A toy robot puppy's hind legs are each held by one screw, sunk in a round recess. This piece hides the screw and should look like part of a robot's joint.

Heights are along the screw's axis from the seat under the screw head.
- Screw head: 4.2 mm across, 1.8 mm high.
- Hole for fixing: 8.0 mm across, from 1.1 to 4.0 mm, then slightly wider up to the recess.
- Recess: 14.2 mm across at the floor, and slightly wider outward. Its floor crosses the axis at 6.1 mm and is tilted 22 degrees toward the rear.
- A parent pushes it in by thumb, without glue. It must stay in when the toy falls from a table, and it can be prised out to change the leg.
- One shape for the left and the right leg, 200,000 a year.

Thumb-in, no glue and removable point to a barbed plug in something that gives. Hard TPE squeezes through the 8 mm hole and still holds its shape as a visible disc. It also lets the barb rings pull out of the mould, so no slides are needed.

The plug carries two rings, 8.5 mm across, which press into the straight part of the hole. It is hollow, just over 5 mm inside, because its tip reaches below the top of the screw head and must pass round it.

The disc is 14 mm across and 2.6 mm thick, on a face tilted 22 degrees to match the recess. The tilt also keeps it from turning. A hexagon, 8.5 mm across flats and 0.8 mm deep, makes it look like a bolt, and the rim is rounded by 0.7 mm.

Disc, plug and hexagon are the same above and below the axis. Turned over, the cap therefore fits the other leg with the tilt still toward the rear, and one mould serves both.

The model, in build123d:

```python
"""Hip cap, drawn in place on the left leg: x runs to the rear and z up.

Heights along the screw's axis count from the toy's middle plane; the seat under the screw head is at 40.5.
"""

import math
from build123d import *

SIDE = Plane.XZ                                  # sketches in (x, z); heights run to the dog's left
DRAFT = 1.0
RIB_DRAFT = 0.6
STRETCH = 0.3
WELL_D = 5.0
HIP = (70, 25)
THIGH_SEAM = 38
CAP_D, CAP_SEAT, CAP_SLANT, CAP_THICK, CAP_HEX = 14, 46.6, 22, 2.6, 8.5
CAP_PLUG, PLUG_GRIP = 8, (41.6, 44.5)


def tan(degrees):
    return math.tan(math.radians(degrees))


def polar(centre, radius, degrees):
    return centre[0] + radius * math.cos(math.radians(degrees)), centre[1] + radius * math.sin(math.radians(degrees))


def prism(face, start, end, at=Plane.XY):
    """A face of the XY plane, drawn straight from height start to end."""
    return at * Solid.extrude(face.face().moved(Location((0, 0, start))), (0, 0, end - start))


def polygon(points, radius=0.0, out=0.0):
    """A face with these corners, rounded, and grown by out."""
    edge = Wire.make_polygon(points)
    edge = edge.offset_2d(out, kind=Kind.INTERSECTION) if out else edge
    face = Face(edge)
    return face.fillet_2d(radius + out, face.vertices()) if radius else face


def pin(centre, d, start, end, angle=0.0, at=Plane.XY):
    """A round pin, boss or hole of diameter d at height start; it grows toward end by the draft angle."""
    foot, long = Plane((*centre[:2], start), (1, 0, 0), (0, 0, end - start)), abs(end - start)
    return at * (Solid.make_cone(d / 2, d / 2 + long * tan(angle), long, foot) if angle else Solid.make_cylinder(d / 2, long, foot))


def barbed_plug(centre, d, tip, root, at=Plane.XY):
    """A soft plug with two barb rings for a hole of diameter d."""
    r, ring, step = (d + STRETCH / 2) / 2, d / 2 + STRETCH - 0.05, (root - tip) / 2.4
    section = ((0, tip), (r - 0.3, tip), (ring, tip + step), (r, tip + step), (ring, tip + 2 * step), (r, tip + 2 * step), (r, root), (0, root))
    return turned(section, at.location * Location((*centre[:2], 0)))


def turned(points, at=Plane.XY):
    """The solid of revolution with this (radius, height) section."""
    return at * Solid.revolve(Plane.XZ * polygon(points), 360, Axis.Z)


def block(xs, ys, zs, at=Plane.XY):
    return at * Solid.make_box(xs[1] - xs[0], ys[1] - ys[0], zs[1] - zs[0], Plane((xs[0], ys[0], zs[0])))


def hexagon(centre, across_flats, turn=0.0):
    return polygon([polar(centre, across_flats / math.sqrt(3), turn + 60 * k) for k in range(6)])


CAP = Plane((HIP[0], -CAP_SEAT, HIP[1]), (0, 0, 1), Vector(0, -1, 0).rotate(Axis.Z, CAP_SLANT))


def cap_round(d, height, end=60, angle=0.0):
    """A round prism about the hip that starts at a height over the cap's slanted seat."""
    return pin(HIP, d, THIGH_SEAM, end, angle, SIDE) & block((-20, 20), (-20, 20), (height, 30), CAP)


with BuildPart() as cap:
    add(cap_round(CAP_D, 0) - cap_round(CAP_D + 1, CAP_THICK))
    fillet(cap.faces().sort_by(Axis(CAP.origin, CAP.z_dir))[-1].edges(), 0.7)
    add(prism(hexagon(HIP, CAP_HEX, 30), THIGH_SEAM, 60, SIDE) & cap_round(CAP_D, CAP_THICK - 0.8), mode=Mode.SUBTRACT)
    add([barbed_plug(HIP, CAP_PLUG, *PLUG_GRIP, SIDE), pin(HIP, CAP_PLUG + STRETCH / 2, PLUG_GRIP[1], 55, DRAFT, SIDE) - cap_round(CAP_D, 0.5)])
    add(pin(HIP, WELL_D, 55, THIGH_SEAM, RIB_DRAFT, SIDE) - cap_round(CAP_D, 0), mode=Mode.SUBTRACT)

result = cap.part
```
